- Holds one side of a round part, 57 mm across, in a two-finger gripper. Positions from the locating pin on the finger's face.
- Finger: seat 11.97 mm wide, standing 2 mm proud of the guides beside it; pin 4.98 mm, 4 mm high; M5 x 16 screw 10 mm outward, with 10 mm of thread.
- Part when gripped: centre 11.5 mm inward and 39 mm ahead. The gripped band is centred 22.5 mm to one side, but the part also rises past the finger.
- A 2 mm rubber pad, 11 mm wide, lines the contact.
- Two studs with 5.03 mm shanks, 3.5 mm long, stand on the side away from the band, 10 and 19.5 mm outward, 9 mm ahead.
- Grip: 76 N.
- 1,000 a year.

The band lies beside the finger, so the jaw is a root block with an arm along its side. It is milled from C45 and blackened.

The arm is 12 x 11 mm and reaches 58 mm ahead. Its seat has a 28.5 mm radius, centred 9.5 mm inward of the pin, so that with 2 mm of pad the part lands close to where it should. At the seat's deepest point 6 mm of steel remains. Even if the whole grip sat at the pad's outer end, 17 mm on, bending there is 76 x 17 / 66 = 20 MPa.

The root is 15.5 mm thick. A square inner edge would run into the rising part, so it is bevelled at 30 degrees and clears it by 2.8 mm. The groove locates the jaw across the travel. The pin hole is a slot lying across it, so the pin locates only along the travel and the two do not fight. The screw head sits in a 5.5 mm counterbore, and two reamed holes take the studs.

The model, in CadQuery:

```python
"""Left jaw. x = 0 is its inner face and z = 0 the floor of the groove, which sits on the finger's face.

It is drawn toward +X and mirrored at the end: the finished jaw has the locating pin at x = -7, y = 0,
outward is -X, ahead is -Z and the arm lies on the +Y side.
"""

from math import radians, tan
import cadquery as cq

LEAD_IN = 0.3
REAM_STOCK, REAM_ROOM = 0.2, 0.5
M5_CLEAR = 5.5
PIN_CLOSED = 9.5
SEAT_W = 12
PIN_X = 7
PIN_D = 5
JAW_SCREW_X = 17
JAW_W, JAW_T, JAW_TOP = 32, 14.5, 10
JAW_GROOVE, JAW_PLAY = 1, 0.04  # groove and slot fit the finger's seat and pin
JAW_NOSE, JAW_BEVEL = 5.5, 30
ARM_W, ARM_H, ARM_Y, ARM_L, ARM_CHAMFER = 12, 11, 17, 58, 0.5
WORK_R, WORK_AHEAD = 28.5, 39
WORK_X = PIN_X - PIN_CLOSED
JAW_CBORE_D, JAW_CBORE_DEPTH, JAW_HOLE_D = 9.5, 5.5, 4.8
JAW_SLOT_L, JAW_SLOT_DEPTH = 6.5, 4.5
STUD_XS = (17, 26.5)
STUD_AHEAD = 9
STUD_SHANK_D = 5
STUD_HOLE_DEPTH = 3.8

BEVEL_X = (JAW_T - JAW_NOSE) / tan(radians(JAW_BEVEL))

arm = (
    cq.Workplane("XY")
    .box(ARM_W, ARM_H, ARM_L + JAW_GROOVE, centered=False)
    .translate((JAW_W - ARM_W, ARM_Y, -ARM_L))
)
work = (
    cq.Workplane("XZ", origin=(0, ARM_Y, 0))
    .pushPoints([(WORK_X, -WORK_AHEAD)])
    .circle(WORK_R)
    .extrude(-ARM_H)
)
groove = cq.Workplane("XY").box(JAW_W, SEAT_W + JAW_PLAY, JAW_GROOVE, centered=(False, True, False))

body = (
    cq.Workplane("XZ", origin=(0, ARM_Y, 0))
    .polyline([(0, JAW_GROOVE), (0, -JAW_NOSE), (BEVEL_X, -JAW_T), (JAW_W, -JAW_T), (JAW_W, JAW_GROOVE)])
    .close()
    .extrude(ARM_Y + JAW_TOP)
    .union(arm.cut(work))
    .faces(">Y")
    .edges()
    .chamfer(ARM_CHAMFER)
    .cut(groove)
)

body = (
    body.copyWorkplane(cq.Workplane("XY"))
    .pushPoints([(PIN_X, 0)])
    .slot2D(JAW_SLOT_L, PIN_D + JAW_PLAY, 90)
    .cutBlind(-JAW_SLOT_DEPTH)
    .pushPoints([(PIN_X, 0)])
    .hole(JAW_HOLE_D)
)

from_below = cq.Plane(origin=(0, 0, -JAW_T), xDir=(1, 0, 0), normal=(0, 0, -1))
body = (
    body.copyWorkplane(cq.Workplane(from_below))
    .pushPoints([(JAW_SCREW_X, 0)])
    .cboreHole(M5_CLEAR, JAW_CBORE_D, JAW_CBORE_DEPTH)
)

# reamed blind holes: countersunk mouth, full size to depth, then what the drill leaves
studs = [(x, -STUD_AHEAD) for x in STUD_XS]
body = (
    body.copyWorkplane(cq.Workplane("XZ", origin=(0, -JAW_TOP, 0)))
    .pushPoints(studs)
    .cskHole(STUD_SHANK_D, STUD_SHANK_D + 2 * LEAD_IN, 90, STUD_HOLE_DEPTH)
    .pushPoints(studs)
    .hole(STUD_SHANK_D - REAM_STOCK, STUD_HOLE_DEPTH + REAM_ROOM)
)

result = body.mirror("YZ")
```
